The wheels of an omnidirectional carrier push sideways on their axles as they drive. Design the piece that keeps the wheel hub on its axle; 200 a year.

All distances are from the hub's outer face. The hub is 60 mm across there, with a 35 mm bore, and its other end bears on a shoulder of the axle. The axle's end lies 1 mm inside the bore. It has five M6 threads, 12 deep: one in the centre, four on a 24 mm circle. The hub is pulled outward by up to 1.2 kN. Round it sit the heads of the wheel's side screws, from 36.5 mm radius outward, their tops 0.5 mm below the hub's face. The vehicle's flank, which nothing may pass, is 11.5 mm out. Indoor use; the part stays visible.

Because the axle ends 1 mm short, a plain disc over the hub's face clamps the hub against its shoulder when the screws are tightened. No spigot or step is needed.

The pull is small: 1.2 kN over five screws is 240 N each. Tightening loads the cap far more, because it spans the bore with nothing under the screws. As a round plate resting on the bore's edge, it sees about 60 MPa for each kN in every screw, and up to twice that at the holes' edges. At the usual 10 N m for M6, some 8 kN a screw, 6061 aluminium (yield 240 MPa) would give way and dish. So tighten the screws to 2 N m only, with threadlocker. That is 1.7 kN each and 8.3 kN in all, seven times the pull, at 100 MPa in the cap and 200 at the holes. Tightened so, 6061 is strong enough; it also doesn't rust where it shows, and turns quickly from bar.

At 6 mm thick, with M6 button heads 3.3 high, it stands out 9.3 mm and stays 2 mm inside the flank. A 16 mm screw then has 9 mm of thread in the axle.

The diameter is 80, more than the hub needs. The rim reaches 3.5 mm over the side screws' heads, so a slack one can back out only half a millimetre before it meets the cap.

Five 6.6 mm holes match the axle's threads and are drilled in a jig. The outer edge has a 1 mm chamfer.

CAD program (FreeCAD, mm):

```python
"""Wheel cap."""

import math

import FreeCAD as App
import Part
from FreeCAD import Vector

CAP_D = 80
CAP_T = 6
CAP_PCD = 24
CAP_SCREWS = [(0, 0), *[(CAP_PCD / 2 * math.cos(math.radians(a)), CAP_PCD / 2 * math.sin(math.radians(a)))
                        for a in (45, 135, 225, 315)]]
CLEAR = {3: 3.4, 4: 4.5, 5: 5.5, 6: 6.6, 8: 9, 10: 11}

cap = Part.makeCylinder(CAP_D / 2, CAP_T)
cap = cap.makeChamfer(1, [e for e in cap.Edges if abs(e.CenterOfMass.z - CAP_T) < 1e-6])
holes = [Part.makeCylinder(CLEAR[6] / 2, CAP_T + 2, Vector(x, y, -1)) for x, y in CAP_SCREWS]
cap = cap.cut(holes)

result = cap
Part.show(result)
```
